Rear half of a toy robot's right shoulder, a hollow armoured ball with a lit lens. 100,000 a year.

Datum: shoulder centre in the joint plane; x outward, y up, z back, in mm.

- Front half: bosses at (0, 0) and (0.3, 19.6) with Ø4.2 spigots, 1.2 long, and Ø1.85 bores for 2.3 × 8 tapping screws with Ø4.4 heads.
- Torso at x −12.5. A hub along x turns the arm: hexagon 13.2 across corners, two of them in the joint plane; then a Ø15.2 flange from x −10.2 to −8.4.
- Lens, looking outward and 33° up: oval 39.5 × 26.6, long in the joint plane and centred 1.2 above the line through the datum; its 1.2 thick flange, 41.5 × 28.6, has its back 15.35 from the datum.
- Ø3 lamp on that line, held by the front half; its Ø3.8 flange lies from 10 to 11 out.
- Upper arm: Ø8.9 journal at x 5.5. Its collar bears at y −17.2; its Ø12 flange starts 2.5 higher and is 2.6 thick. Squeeze a 1.5 ring between by a fifth. A 120° lug, radius 7.8, points forward: stop it at ±30°.

Hub, lens, lamp and arm all lie across the joint plane, so closing the two halves traps them without further fasteners. This half is an ABS moulding with walls of 1.3 mm.

That wall sets the arm's friction: 2.5 − 1.3 = 1.2 mm remains for the 1.5 mm ring, a squeeze of a fifth. Two ribs beside the journal end in the joint plane. The 120° lug meets them after 30° either way, flat on flat.

The inner wall has half a hexagonal opening with 0.08 mm of play at the corners, so the hub carries the arm round. A rib stands 0.1 mm behind the lens's flange, and another closes the lamp's seat.

Two tubes take the front half's spigots and the screws, which enter from behind. One well opens in the middle of the raised stud, where it looks like part of the armour. A solid stud would put about 4 mm of ABS round that well, beside walls of 1.3 mm, which would sink and slow the moulding. So the stud is cored from inside with a ring Ø7.2 to Ø8.9, up to z 18, which leaves 1 to 1.4 mm round the ring. The cowl's raised edge, on which the stud stands, would be too thick as well where it lies on the ball: 1.3 + 1.1 = 2.4 mm. There the hollow rises to 1.3 mm below the raised surface, and stays about 1.3 mm inside its outline.

CAD program (CadQuery, mm):

```python
"""Right shoulder back. It is drawn on the brief's datum and then turned half round y: in the result x runs inward and z forward."""

import math
import cadquery as cq

WALL, DRAFT, RIB, LINE, LINE_DEEP = 1.3, 1.5, 1.1, 0.7, 0.3  # shell wall, draft in degrees, rib, width and depth of panel lines
CORE = 0.6
CLEAR = 2.6
SPIGOT, SPIGOT_LONG, WELL, TUBE = 4.2, 1.2, 4.8, 6.8  # a boss's spigot enters the end of the screw well's tube
SEAT = SPIGOT_LONG + 1.5  # from the end of the tube to the screw's head
SNUG = 0.08
SOCKET_PLAY = 0.16
ARM_X = 5.5
STUB_THICK = 2.6
RING_GAP = 1.14
FLANGE_AT = WALL + RING_GAP
STUB_R = 4.5
STUB_FLANGE = 6
STUB_LUG = 7.8
HUB_HEX = 6.6
PEG_D = 3
JAWS = 1.3
LEAN = 3


def slope(degrees):
    return math.tan(math.radians(degrees))


def running(steps):
    """The distance from the start to each point, from the steps between the points."""
    run = [0]
    for step in steps:
        run.append(run[-1] + step)
    return run


def passed(run, s):
    """How many of the rising values are no greater than s."""
    return sum(value <= s for value in run)


def arch(left, right, high, n_left, n_right, top, sunk):
    """Points across a half shell, from rim to rim over the crown. n: 2 is an ellipse, 5 nearly square."""
    fine = []
    for k in range(401):
        turn, way = k * math.pi / 400, 1 if k < 200 else -1
        half, power = (right - top, n_right) if way > 0 else (top - left, n_left)
        rise = math.sin(turn) ** (2 / power) if 0 < k < 400 else 0
        fine.append(complex(top + way * (half - min(slope(LEAN) * high, 0.6 * half) * rise) * abs(math.cos(turn)) ** (2 / power), (high + sunk) * rise - sunk))
    run = running(abs(b - a) for a, b in zip(fine, fine[1:]))
    spots = [(passed(run, s := run[-1] * k / 14) - 1, s) for k in range(1, 14)]
    return [fine[0], *(fine[i] + (fine[i + 1] - fine[i]) * ((s - run[i]) / (run[i + 1] - run[i])) for i, s in spots), fine[-1]], run[-1] / 14


def eased(rows):
    """The rows filled in, on curves that pass through them and never overshoot."""
    rows = [(*r[:4], *(r[4] if isinstance(r[4], tuple) else (r[4], r[4])), (r[1] + r[2]) / 2) for r in rows]
    steps = [math.hypot(b[0] - a[0], max(abs(v - u) for u, v in zip(a[1:4], b[1:4]))) for a, b in zip(rows, rows[1:])]
    rates = [[(v - u) / h for u, v in zip(a, b)] for a, b, h in zip(rows, rows[1:], steps)]
    pace = [rates[0], *([2 * p * q / (p + q) if p * q > 0 else 0 for p, q in zip(a, b)] for a, b in zip(rates, rates[1:])), rates[-1]]
    return [[(1 + 2 * t) * (1 - t) ** 2 * a + t * (1 - t) ** 2 * h * p + t * t * (3 - 2 * t) * b + t * t * (t - 1) * h * q
             for a, b, p, q in zip(rows[k], rows[k + 1], pace[k], pace[k + 1])]
            for k, h in enumerate(steps) for t in (i / math.ceil(h * 5) for i in range(math.ceil(h * 5)))] + [list(rows[-1])]


def body(rows, inset=0.0, count=14):
    """A smooth half body, lofted along y through rows (y, left, right, height, n), then mirrored so that its rows run along x.
    inset: how far its faces lie inside the skin. It reaches a little below z = 0."""
    fine = eased(rows)
    if inset:
        way, reach, ys = math.copysign(1, inset), abs(inset) * 0.999, [r[0] for r in fine]
        near = lambda r: [(q, math.sqrt(inset ** 2 - (q[0] - r[0]) ** 2)) for q in fine[passed(ys, r[0] - reach):passed(ys, r[0] + reach)]]
        moved = lambda r, i, out: out * way * min(way * out * q[i] - d for q, d in near(r))
        ends = fine[0][0] + inset, fine[-1][0] - inset
        fine = [[r[0], moved(r, 1, -1), moved(r, 2, 1), moved(r, 3, 1), *r[4:]] for r in fine if ends[0] <= r[0] <= ends[1]]
        fine = [r for r in fine if r[3] > 0.8 and r[2] - r[1] > 2]
        if inset < 0:
            fine = [[ends[0], *fine[0][1:]], *fine, [ends[1], *fine[-1][1:]]]
    run = running(math.hypot(b[0] - a[0], max(abs(v - u) for u, v in zip(a[1:4], b[1:4]))) for a, b in zip(fine, fine[1:]))
    wires, sunk = [], 0.4 + abs(inset) / 8 + (inset > 0) / 20
    for k in range(count):
        s = run[-1] * k / (count - 1)
        i = min(passed(run, s), len(run) - 1) - 1
        y, *row = (a + (b - a) * (s - run[i]) / (run[i + 1] - run[i]) for a, b in zip(fine[i], fine[i + 1]))
        tip = slope(DRAFT) * (1 - 2 * k / (count - 1))
        points, step = arch(*row, sunk)
        ways = [cq.Vector(-slope(LEAN), tip, 1).normalized() * step, cq.Vector(-slope(LEAN), -tip, -1).normalized() * step]
        curve = cq.Edge.makeSpline([cq.Vector(p.real, y + tip * p.imag, p.imag) for p in points], tangents=ways, parameters=list(range(15)), scale=False)
        wires.append(cq.Wire.assembleEdges([curve, cq.Edge.makeLine(curve.endPoint(), curve.startPoint())]))
    return cq.Workplane(obj=cq.Solid.makeLoft(wires).mirror(cq.Vector(1, -1, 0)))


def inside(outline, by):
    """The outline, which runs counterclockwise, drawn in by that much."""
    points = [cq.Vector(x, y, 0) for x, y in outline]
    sides = [cq.Vector(a.y - b.y, b.x - a.x, 0).normalized() for a, b in zip(points, points[1:] + points[:1])]
    return [(p + (a + b) * (by / (1 + a.dot(b)))).toTuple()[:2] for p, a, b in zip(points, sides[-1:] + sides, sides)]


def pad(x0, x1, y0, y1, z0, z1=30):
    """A rectangular rib that widens on its way up by the core's draft."""
    long, wide, grow = x1 - x0, y1 - y0, 2 * (z1 - z0) * slope(CORE)
    return (
        cq.Workplane("XY", origin=((x0 + x1) / 2, (y0 + y1) / 2, z0))
        .rect(long, wide)
        .workplane(offset=z1 - z0)
        .rect(long + grow, wide + grow)
        .loft(ruled=True)
    )


def barrel(profile, origin, way):
    """A turned shape from (distance along its axis, radius) points."""
    way = cq.Vector(*way)
    out = cq.Vector(0.6, 0.8, 0) if way.z else cq.Vector(0, 0, -1)
    points = [(0, profile[0][0]), *((r, s) for s, r in profile), (0, profile[-1][0])]
    return cq.Workplane(cq.Plane(origin, out, out.cross(way))).polyline(points).close().revolve(360, (0, 0, 0), (0, 1, 0))


def post(at, d, z0, z1, draft):
    """A boss, pin or hole that is d across at z0, and narrows toward z1 by the draft."""
    return barrel([(z0, d / 2), (z1, d / 2 - (z1 - z0) * slope(draft))], (*at, 0), (0, 0, 1))


def relief(high, outline):
    """A smooth panel that stands that high on the ball."""
    return cq.Workplane("XY", origin=(0, 0, 3)).spline(outline, periodic=True, makeWire=True).extrude(27).intersect(ball(-high))


def well(at):
    """A well for the head, a hole for the shank and a socket for the other half's spigot."""
    socket = (SPIGOT + SOCKET_PLAY) / 2
    profile = [(-1, socket), (SPIGOT_LONG, socket), (SPIGOT_LONG, CLEAR / 2), (SEAT, CLEAR / 2), (SEAT, WELL / 2), (45, WELL / 2 + 42 * slope(CORE))]
    return barrel(profile, (*at, 0), (0, 0, 1))


LED_FLANGE = 1.04
LED_RIB = 1.4
BALL = ((-12, -12.3, 12.5, 12.3, 2), (-8, -15, 14, 15, 2.1), (0, -16.7, 15.5, 16.3, 2.3), (9, -16.7, 14, 15.3, 2.4), (15, -15, 8, 11.5, 2.3), (18, -12.5, 1, 7, 2.2))
# The cowl's fin is full behind
COWL = ((-5, -7, 9, 11, 2), (-1, -11, 14, 16.3, 2.2), (3, -15, 18, 17.6, (2, 3)), (7, -20, 25, 17.7, (2.1, 3)), (11, -23, 27.5, 17.4, (2.2, 3)),
        (16, -22.6, 26.6, 16.8, (2.2, 2.4)), (18.5, -21, 23.6, 15.4, 2.1))
COWL_LAP = [(-9.3, 0), (-7.5, -6), (-1, -9), (5, -7), (10.5, -5.2), (15, -6), (13, 3), (3, 9), (-4.5, 7)]  # the cowl's wavy edge on the ball
LAP_HIGH = 1.1  # how far that edge stands above the ball
STUD_D, STUD_HIGH = 11.6, 19.3  # the imitation screw head
LENS_TILT = 33
LENS_OUT = 18.5
LENS_UP = 1.2
LENS_LONG = 39.5
LENS_WIDE = 26.6
LENS_WALL = 1.2
LENS_BACK = LENS_OUT - WALL - 0.65 - LENS_WALL  # its flange lies behind the cowl's wall
SHOULDER_SCREWS, SHOULDER_LAMP, ARM_TOP = [(0, 0), (0.3, 19.6)], 10, -17.2


def to_lens(shape):
    """The shape turned so that its x is the way that the lens looks."""
    return shape.rotate((0, 0, 0), (0, 0, 1), LENS_TILT)


def ball(inset=0.0):
    return body(BALL, inset, 10)


def shoulder_form(inset=0.0):
    end = ARM_TOP + inset
    collar = barrel([(end - 0.05, 1), (end + 0.08, STUB_LUG + 1.4 - inset), (end + 0.4, STUB_LUG + 1.8 - inset), (-8, STUB_LUG + 2 - inset)], (ARM_X, 0, 0), (0, 1, 0))
    return ball(inset).union(to_lens(body(COWL, inset)).add(collar))


def shoulder_ways():
    """The openings for the lens, the hub's hexagon and the upper arm's journal."""
    lens = cq.Workplane("YZ", origin=(LENS_OUT - 2.6, LENS_UP, 0)).ellipse(LENS_LONG / 2 + 0.15, LENS_WIDE / 2 + 0.15).extrude(6)
    hexagon = cq.Workplane("YZ", origin=(-14, 0, 0)).polygon(6, 2 * (HUB_HEX + 0.08)).extrude(4.6)
    journal = barrel([(ARM_TOP - 2, STUB_R), (ARM_TOP + 2.6, STUB_R)], (ARM_X, 0, 0), (0, 1, 0))
    return to_lens(lens).add(hexagon).add(journal)


def shoulder_skin():
    stud = barrel([(12, STUD_D / 2 + 0.2), (STUD_HIGH - 0.7, STUD_D / 2), (STUD_HIGH, STUD_D / 2 - 0.7)], (0, 0, 0), (0, 0, 1))
    below = cq.Workplane("XY", origin=(0, 0, -100)).box(900, 900, 100, centered=(True, True, False))
    ring = cq.Workplane("XY", origin=(0, 0, STUD_HIGH - LINE_DEEP)).circle(4.4).circle(4.4 - LINE).extrude(3)
    slot = cq.Workplane("XY", origin=(0, 0, STUD_HIGH - 0.6)).box(5.6, 1.4, 3.3, centered=(True, True, False))
    return shoulder_form().union(relief(LAP_HIGH, COWL_LAP).add(stud)).cut(below.add(ring).add(slot))


def shoulder_back():
    seat_x = SHOULDER_LAMP + LED_FLANGE

    # A rib that closes the lamp's seat, one that backs the lens, and one behind the lamp's flange that keeps it in its seat
    ribs = to_lens(
        pad(seat_x, seat_x + LED_RIB, -3, 3, JAWS + 0.05)
        .add(pad(LENS_BACK - 1.4, LENS_BACK - 0.1, -10, 8, 9))
        .add(pad(SHOULDER_LAMP - 0.12 - RIB, SHOULDER_LAMP - 0.12, -3.4, -0.6, -2))
    )
    # Two ribs beside the arm's flange, on whose parting faces its sector stops
    side = STUB_FLANGE + 0.35
    for x in (ARM_X + side, ARM_X - side - 2.2):
        ribs.add(pad(x, x + 2.2, ARM_TOP, ARM_TOP + FLANGE_AT + STUB_THICK, -2))
    # The tubes round screw wells
    for at in SHOULDER_SCREWS:
        ribs.add(post(at, TUBE, -2, 40, -CORE))

    # The hollow rises under the cowl's edge and into the stud, where the well's tube makes a ring of it
    room = shoulder_form(WALL).union(
        relief(LAP_HIGH - WALL, inside(COWL_LAP, WALL))
        .add(post((0, 0), STUD_D - 2 * WALL, 12, STUD_HIGH - WALL, CORE))
    )

    # The round seat in the lamp's holder
    r = (PEG_D - SNUG) / 2
    seat = barrel([(-0.6, r + 0.6), (0.2, r), (LED_RIB - 0.2, r), (LED_RIB + 0.6, r + 0.6)], (seat_x, 0, 0), (1, 0, 0))

    openings = shoulder_ways().add(to_lens(seat))
    for at in SHOULDER_SCREWS:
        openings.add(well(at))
    return shoulder_skin().cut(room.cut(ribs)).cut(openings)


result = shoulder_back().rotate((0, 0, 0), (0, 1, 0), 180)
```
